- Round trim that covers the pivot hole on either side of a toy robot's head. One shape for both sides.
- Datum: the flat ABS seat, 22.8 mm across, on the axis of its 9 mm hole.
- Below the seat, on one side a turning stub ends 2.2 mm down; on the other, wires cross 3 mm down. Neither may be touched.
- A child may pull with 30 N, and the clock may land on this spot.
- No fastener may show.
- 100,000 a year.

With no fastener in sight and a child pulling, I cement the cap in. A spigot of 8.85 mm enters the 9 mm hole with just enough play for cement. It reaches 1.8 mm down, which leaves 0.4 to the turning stub. Above its lead-in 1.4 mm has the full diameter, or 39 mm², so 30 N is 0.8 MPa even before the rim's cement counts.

The cap is ABS like the head, so the same cement bites on both, and injection moulding suits the number. It is round, which lets one mould serve left and right with no turning to a mark.

The rim is 21.5 mm across and stays inside the seat. Its upright edge is only 0.7 high, which leaves little to pry at. From there a cone rises to a nearly flat shoulder, with a 9.5 mm boss in the middle, 4.2 above the seat. The cap is hollow behind, with walls near 1.5 mm, and the spigot is a ring, so nothing is thick enough to sink.

CAD program (build123d, mm):

```python
"""Ear cap."""

from build123d import *

CEMENT = 0.15
EAR_D, EAR_HIGH, EAR_BOSS_D = 21.5, 4.2, 9.5
TRUNNION_BORE = 9

r, boss, spigot = EAR_D / 2, EAR_BOSS_D / 2, (TRUNNION_BORE - CEMENT) / 2
with BuildPart() as cap:
    with BuildSketch(Plane.XZ):
        Polygon((0, EAR_HIGH), (boss - 0.3, EAR_HIGH), (boss, EAR_HIGH - 0.6), (r - 2.6, EAR_HIGH - 0.7), (r, 0.7), (r, 0), (r - 1.5, 0), (r - 3.2, EAR_HIGH - 2.3),
                (spigot + 0.05, EAR_HIGH - 2.3), (spigot, -1.4), (spigot - 0.3, -1.8), (spigot - 1.1, -1.8), (spigot - 1.2, EAR_HIGH - 1.5), (0, EAR_HIGH - 1.5), align=None)  # spigot
    revolve(axis=Axis.Z)

result = cap.part
```
